Three motor leads, each 1.9 mm across, enter a sealed electronics lid on a powered ankle through a notch in its lower wall, and this part has to close that notch. The wall is 1.8 mm thick. Measured from the lid's rim, the notch is 11.6 mm deep and 12 mm wide, with 2.5 mm corners at its closed end; a squeezed foam gasket runs along the rim. The leads stand in a row at a pitch of 3.5 mm, 8.9 mm from the rim.

Inside the lid a circuit board's face lies 2.6 mm from the rim, and the lid's front wall starts at 13 mm. The leads carry up to 58 A in bursts, so they get warm. The part goes on to them before their plug is fitted. It must stand short submersion and stay put when the leads are tugged. We need 200 a year.

Silicone stands the warm leads and seals with little force. At this size a plain two-plate mould, parted at a flange's face, is enough.

- **Body:** it follows the notch but is 0.2 mm larger at the sides and closed end, so the wall squeezes it. Its open end is flush with the lid's rim, where the foam gasket closes it.
- **Flanges:** one on each side of the wall, 1.2 mm thick and standing 1.2 mm past the notch, keep it in place when a lead is pulled. The inner one starts 3.6 mm from the rim, 1 mm clear of the board's face, and ends 0.2 mm short of the lid's front wall.
- **Holes:** three of 1.6 mm, which gives 0.3 mm of squeeze on the diameter of the leads. They need no slits, as the leads are threaded through before their plug goes on. Holes of 1.9 mm, the leads' own size, would have no squeeze and couldn't be relied on to seal round the leads, so they would miss the need to stand submersion. The seal round the leads is still the point to check in a submersion test.

CAD program (CadQuery, mm):

```python
"""Lid grommet. It is threaded on the phases before their plug. A flange on each side of the wall keeps it in its notch, which the lid's gasket closes; the inner one clears the drive board.

X points from the lid's rim, which is at x = -3, to the notch's closed end. Z points into the lid, from the wall's outer face at z = 0."""

import cadquery as cq

WEB_FRONT = -4
PHASE_D = 1.9  # 1.5 mm2 in thin PTFE
PHASE_SQUEEZE = 0.3  # off the diameter of the leads' holes, so that the silicone seals round them
DRIVE_BOARD = (41, 73, 1.6)
DRIVE_BOARD_X = -2
LID_FRONT = 11.4
LID_WALL = 1.8
LID_FACE = 1.4
SQUEEZED = 1
MR60 = (20.5, 8.2)
PHASE_X, PHASE_PITCH = LID_FRONT - LID_FACE - MR60[1] / 2, 3.5
LID_NOTCH, LID_GROMMET_GRIP, LID_GROMMET_FLANGE = (6, 8.6, 2.5), 0.2, (1.2, 1.2)  # for the phases, in the lid's lower wall: half width, front, corner; the flanges' width and thickness


def lid_notch(out, start, end, back=WEB_FRONT + SQUEEZED):
    """The notch's outline, drawn out along the leads: larger by out at its sides and closed end, with its open end at x = back."""
    half, front, corner = LID_NOTCH
    return (
        cq.Workplane("XY", origin=(back, 0, start))
        .box(front + out - back, 2 * (half + out), end - start, centered=(False, True, False))
        .edges("|Z and >X")
        .fillet(corner + out)
    )


BOARD_FACE = DRIVE_BOARD_X + DRIVE_BOARD[2]

wide, thick = LID_GROMMET_FLANGE
leads = (
    cq.Workplane("XY", origin=(0, 0, -thick))
    .pushPoints([(PHASE_X, k * PHASE_PITCH) for k in (-1, 0, 1)])
    .circle((PHASE_D - PHASE_SQUEEZE) / 2)
    .extrude(LID_WALL + 2 * thick)
)
grommet = (
    lid_notch(LID_GROMMET_GRIP, 0, LID_WALL)
    .union(lid_notch(wide, -thick, 0))
    .union(lid_notch(wide, LID_WALL, LID_WALL + thick, BOARD_FACE + 1))
    .cut(leads)
)

result = grommet
```
